This is the lower shell of a drop-in drone battery of about 145 g. z 0 is the bay's floor, y 0 its front end, x 0 the centreline; mm.

At z 24 the bay is 55.8 wide at y 0 and 48.2 at y 82. Its walls close in by 1° downward, and its rear wall is at y 82.2. Two ribs at x ±18 stand out to y 0.6 up to z 6, and slope back above that.

Inside go two pouch cells, 42 x 60 x 10 each, stacked with 1 mm pads and centred at y 42.2. A connector, 16 x 6 x 9, faces down at y 7.5. A circuit board, 46 wide from y 4.5 to 63, has its underside at z 25, and the lid presses on it. The lid's inner crest falls from z 36 in front to 29 behind. The lid is welded to the shell by ultrasound.

A hook 10 wide rises through the floor to z 7.1, at y 76.5 to 78.3. Its barb reaches back to y 79.8 at z 2.65, and it moves 2.2 forward to let go. Nothing may reach the cells from outside. 50,000 a year.

The cells fill most of the bay, so the ABS walls and floor are only 1.3 mm thick. The outside keeps 0.2 mm from the bay at each side, and a 0.9 mm chamfer round the bottom leads it in.

Three ribs on each side hold the cells with 0.15 mm of play at the foot, which their draft widens to 0.4 mm at the top. They rise to z 25 and carry the board, so it needs no screws. That leaves 2.7 mm between the upper cell and the board for swelling, 1 mm of it taken by the pad.

The hook catches a ledge 2.35 mm high at the rear, 0.3 mm under the barb. The pocket for it starts at y 73.9, so the hook has room to move forward. Walls and a roof close the pocket off, because an open one would lead straight to the cells. A side core through the rear wall forms the room over the ledge; the rest opens up and down. A raised frame in the floor locates the connector.

The walls' upper edge follows the lid's inside, to which it is welded. A plain edge would meet the lid over the wall's full 1.3 mm or more and melt in patches, so a pointed ridge runs along it and melts first. It stands 0.6 mm up everywhere, so the lid touches it all round at once and sinks by that much in welding. On the side walls, where the lid is steep, this comes to 0.3 to 0.4 mm square to the joint. The ridge's four runs stop about 1 mm apart at the rounded corners.

The model, in CadQuery:

```python
"""Pack case. The bay's floor, z 0 in the brief, is at z 48 here; x and y are the same."""

import math
import cadquery as cq

WALL = 1.8
DRAFT = 1
SLOPE = math.tan(math.radians(DRAFT))
GAP = 0.3  # between mouldings that move past each other
DECK_Z = 48
SEAM_Z = 72  # top of the bay, where the lid's outside begins
WAIST, TAIL = (-6, 30), (84, 25.8)
LID_Y = 0  # front end of the bay and of the lid
BACK_REAR = [(-6, 86.3, 24.2, 77.5), (23, 85.5, 23.8, 77), (55, 82.7, 22.8, 75.9), (90, 77.9, 21.8, 73.9)]
SKIRT_SLOPE = math.tan(math.radians(2))
CELL_SIZE = (42, 60, 10)
CELL_Y = 42.2
PACK_Z, PACK_WALL, PACK_INSET = DECK_Z, 1.3, WALL + 0.2
PACK_RIBS, CATCH_H = (22, 42, 61), 2.4  # ribs beside the cells, which carry the board; the ledge that the hook holds
CONTACT_Y = 7.5
CONTACT_SIZE = (16, 6)
RELEASE_TRAVEL = 2.2
HOOK_Y = 76.5
HOOK_T = 1.8
HOOK_HALF = 5
BARB_Z = PACK_Z + CATCH_H + 0.25
RAMP_H = 4
HOOK_TOP = BARB_Z + 0.4 + RAMP_H
RIDGE_H = 0.6  # upright height of the ridge that melts in the ultrasonic weld; the lid sinks by it
PACK_BOARD_Z = 73  # its bare underside leaves the cells 2.7 to swell


def both(half):
    """A whole outline, or a pattern, from its +x half."""
    return [*half, *((-p[0], *p[1:]) for p in reversed(half))]


def outline(corners, plane, grow=0):
    """A closed wire on a plane through convex, anticlockwise corners (u, v, radius), moved outward by grow."""
    points = [cq.Vector(u, v, 0) for u, v, _ in corners]
    edges, ends = [], []
    for k, (corner, p) in enumerate(zip(corners, points)):
        into = (p - points[k - 1]).normalized()
        out = (points[(k + 1) % len(points)] - p).normalized()
        turn = math.atan2(into.cross(out).z, into.dot(out))
        p = p + (into + out).cross(cq.Vector(0, 0, 1)) * (grow / (1 + into.dot(out)))
        r = max(corner[2] + grow, 0.2) if corner[2] else 0
        lead = r * math.tan(turn / 2)
        middle = p + (out - into).normalized() * (r / math.cos(turn / 2) - r) if r else p
        ends.append([plane.toWorldCoords(q) for q in (p - into * lead, middle, p + out * lead)])
    for (start, middle, end), (following, *_) in zip(ends, ends[1:] + ends[:1]):
        if (end - start).Length > 1e-5:
            edges.append(cq.Edge.makeThreePointArc(start, middle, end))
        if (following - end).Length > 1e-5:
            edges.append(cq.Edge.makeLine(end, following))
    return cq.Wire.assembleEdges(edges)


def prism(width, depth, at, start, end, draft=0):
    """An upright rectangular block, centred at (x, y). It has its size at start and narrows by the draft."""
    return cq.Workplane("XY", origin=(*at, start)).rect(width, depth).extrude(end - start, taper=draft)


def half_width(y):
    return WAIST[1] + (TAIL[1] - WAIST[1]) * (y - WAIST[0]) / (TAIL[0] - WAIST[0])


def lid_room():
    """The room under the lid, reaching a little below SEAM_Z."""
    low = 6
    sections = []
    for y, top, flat, eave in BACK_REAR:
        half = [
            (half_width(y) + low * SKIRT_SLOPE, SEAM_Z - low, 0),
            (half_width(y) - (eave - SEAM_Z) * SKIRT_SLOPE, eave, 1.8),
            (flat, top, 2.6),
        ]
        sections.append(outline(both(half), cq.Plane.named("XZ", origin=(0, y, 0)), -WALL))
    return cq.Workplane(obj=cq.Solid.makeLoft(sections))


def pack_plan():
    """The case at the seam."""
    front, rear = LID_Y + 0.3, TAIL[0] - PACK_INSET
    return both([(half_width(front) - PACK_INSET, front, 2), (half_width(rear) - PACK_INSET, rear, 2)])


def pack_body(inset=0):
    top, bottom = 90, PACK_Z + inset
    sections = [
        outline(pack_plan(), cq.Plane.named("XY", origin=(0, 0, z)), (z - SEAM_Z) * SLOPE - inset)
        for z in (top, bottom)
    ]
    body = cq.Workplane(obj=cq.Solid.makeLoft(sections, True))
    return body if inset else body.faces("<Z").edges().chamfer(0.9)


CATCH_HALF = HOOK_HALF + GAP
CATCH_FRONT, CATCH_REAR = HOOK_Y - RELEASE_TRAVEL - 0.4, HOOK_Y + HOOK_T + 0.2


def catch_window():
    """The room over the ledge, which a side core forms through the rear wall."""
    start, end = CATCH_FRONT - 0.1, 100
    low, high = PACK_Z + CATCH_H, HOOK_TOP + 0.5
    width, height = 2 * (CATCH_HALF + 0.05), high - low
    spread = 2 * (end - start) * math.tan(math.radians(0.6))
    return (
        cq.Workplane("XZ", origin=(0, start, (low + high) / 2))
        .rect(width, height)
        .workplane(offset=start - end)
        .rect(width + spread, height + spread)
        .loft(ruled=True)
    )


def catch_hood(grow):
    """Walls and roof that shut the hook's pocket off from the cells."""
    side = grow + 0.1
    return prism(2 * (CATCH_HALF + side), TAIL[0] - CATCH_FRONT + 2 * side, (0, (CATCH_FRONT + TAIL[0]) / 2),
                 PACK_Z - 1, HOOK_TOP + 0.6 + grow, draft=0.6)


def ridge_cuts(axis, x, y):
    """The two end faces, along an axis, of the lid's room raised by the ridge and cut x inside the case's sides and y inside its ends."""
    (front_half, front, _), (rear_half, rear, _) = pack_plan()[:2]
    plan = both([(front_half - x, front + y), (rear_half - x, rear - y)])
    core = cq.Workplane("XY", origin=(0, 0, SEAM_Z)).polyline(plan).close().extrude(95 - SEAM_Z)
    raised = room.translate((0, 0, RIDGE_H)).intersect(core)
    return raised.faces("<" + axis).val(), raised.faces(">" + axis).val()


def weld_ridge():
    """The pointed ridge on the walls' upper edge, in four runs; all below its point lies within the walls."""
    left, right = ridge_cuts("X", 0.5, 0.9)
    runs = [(left, (0.6, 0, 0)), (right, (-0.6, 0, 0))]  # the lid is steep here, so a level step makes the point
    runs += [(end, (0, way * 0.4, -0.8)) for end in ridge_cuts("Y", 1.4, 0.6) for way in (1, -1)]
    return cq.Workplane("XY").newObject([cq.Solid.extrudeLinear(face, cq.Vector(*way)) for face, way in runs])


floor = PACK_Z + PACK_WALL
room = lid_room()
bay = cq.Workplane("XY").box(400, 400, SEAM_Z - 1, centered=(True, True, False))

case = (
    pack_body()
    .intersect(room.union(bay))
    .union(weld_ridge())
    .cut(pack_body(PACK_WALL).cut(catch_hood(1.15)))
)

case = case.union(
    prism(CONTACT_SIZE[0] + 2.4, CONTACT_SIZE[1] + 2.4, (0, CONTACT_Y), floor - 0.5, floor + 2.8)
    .edges("|Z")
    .fillet(0.8)
)

# ribs round the cells; the board lies on those at the sides
for y in PACK_RIBS:
    inner, outer = CELL_SIZE[0] / 2 + 0.15, half_width(y) - PACK_INSET - 0.8
    for side in (1, -1):
        case = case.union(
            prism(outer - inner, 1.5, (side * (inner + outer) / 2, y), floor - 0.5, PACK_BOARD_Z, draft=0.6)
        )
for side in (1, -1):
    for end in (1, -1):
        case = case.union(
            prism(6, 1, (side * 16, CELL_Y + end * (CELL_SIZE[1] / 2 + 0.7)), floor - 0.5, floor + 3, draft=0.6)
        )

case = (
    case
    .cut(prism(CONTACT_SIZE[0] + 0.1, CONTACT_SIZE[1] + 0.1, (0, CONTACT_Y), PACK_Z - 1, PACK_Z + 6))
    .cut(prism(2 * CATCH_HALF, CATCH_REAR - CATCH_FRONT, (0, (CATCH_FRONT + CATCH_REAR) / 2),
               PACK_Z - 1, PACK_Z + CATCH_H + 0.1))
    .cut(catch_window())
)

result = case
```
